400 a year, two per machine. The tilting cradle of a welding positioner has a 12 mm steel deck, 290 mm wide, with a 165 mm hole in the middle for the spindle. Trunnion bearings about 560 mm apart carry it. Level and fully loaded, with the load off centre, it bends with 1.54 kN m at the spindle, and beside the hole the deck alone would yield. Design the stiffener that runs along each edge.

Heights count from the tilt axis, lengths from the spindle axis. The deck's underside is at +31. At the near end, a 20 mm plate 270 mm wide fits between the two stiffeners, its outer face 205 out. At the far end they meet a plate whose inner face is 227 out. A 5 mm floor plate, also 270 wide, lies between them from -4 to +1. Everything is welded.

A plain strip on edge does this job: 40 mm high, 10 thick and 427 long. Beside the spindle hole, two of them and the remaining 125 mm of deck have a second moment of about 477,000 mm⁴, with the lower edge 37 mm from the neutral line. The stress there is 1.54 x 10⁶ x 37 / 477,000 = 119 MPa, against over 500 in the deck alone.

The height follows from the floor plate as well. The strip ends at -9, 5 mm below the floor's underside, which leaves a ledge for a fillet weld. At the near end it stops 5 mm short of the plate's outer face for the same reason. At the far end it butts against the plate.

I use S355 like the deck, laser-cut, with no holes, so either strip fits either side.

The model, in FreeCAD:

```python
"""Cradle web, drawn lying flat.

x is the length from the spindle axis, positive toward the far end; y is the height from the tilt axis; z is the thickness.
"""

import FreeCAD as App
import Part
from FreeCAD import Vector

SECTOR_Y = -205
CRADLE_FAR = 242
CRADLE_FOOT = -9
DECK_H = 31
WEB_T = 10
WELD_STEP = 5
FAR_END_T = 15
DECK_Y = (SECTOR_Y + WELD_STEP, CRADLE_FAR - FAR_END_T)


web = Part.makeBox(
    DECK_Y[1] - DECK_Y[0],
    DECK_H - CRADLE_FOOT,
    WEB_T,
    Vector(DECK_Y[0], CRADLE_FOOT, 0),
)

result = web
Part.show(result)
```
